An M4 bolt with 3 kN of preload clamps a thin square tube between two laminate plates. The tube is 25 mm outside with a 1.5 mm wall, and would collapse. Design what stands round the bolt inside it.

Measured along the bolt from the tube's outer face, the plates lie at 0 and 25 mm. One has a 4.3 mm hole, the other a 5.4 mm hole, and the tube may be fitted either way up. The plates must still grip the tube itself, or the arm will rattle.

The piece goes in from outside through one wall, and must stay in place while the tube is handled. The tube can be drilled to suit. A 6 mm cross piece passes with its axis 9 mm from the bolt's. Yearly need: 3,200.

Grip comes first. The sleeve is 24.8 mm long, so the plates squeeze the tube by 0.2 mm before the sleeve stops them.

It is 10 mm across, the size of the bright bar, which leaves 1 mm to the cross piece. A spigot of 8.5 mm, as long as the wall is thick, sits in the smaller hole of the far wall. The shoulder behind it stops the sleeve at the right depth, and adhesive round the spigot holds it there.

The spigot's end is the smallest bearing face. After its 0.3 mm chamfer, and round a 5.4 mm hole, 26 mm² remain: 115 MPa under 3 kN, which 6061-T6 takes easily. Whether the laminate settles under it is to be tested. As this is the worse of the two holes, the tube can be fitted either way up.

The bore is 4.2 mm, a free fit for the bolt. Everything is round, so it is turned.

The model, in CadQuery:

```python
"""Crush sleeve."""

import cadquery as cq

LEAD_IN = 0.3
TUBE = 25
TUBE_WALL = 1.5
SLEEVE_D, SLEEVE_SPIGOT, SLEEVE_BORE = 10, 8.5, 4.2  # 26 mm2 of the spigot's end bear round the plate's 5.4 mm hole: 115 MPa under 3 kN
NIP = 0.2  # what stands inside a clamp is this much shorter than the tube is wide, so that the tube is squeezed
INSIDE_L = TUBE - NIP
d = SLEEVE_D
length = INSIDE_L
bore = SLEEVE_BORE
spigot = SLEEVE_SPIGOT

result = (
    cq.Workplane("XY")
    .circle(spigot / 2)
    .extrude(TUBE_WALL)
    .faces(">Z")
    .workplane()
    .circle(d / 2)
    .extrude(length - TUBE_WALL)
    .faces("<Z or >Z")
    .edges()
    .chamfer(LEAD_IN)
    .faces(">Z")
    .workplane()
    .hole(bore)
)
```
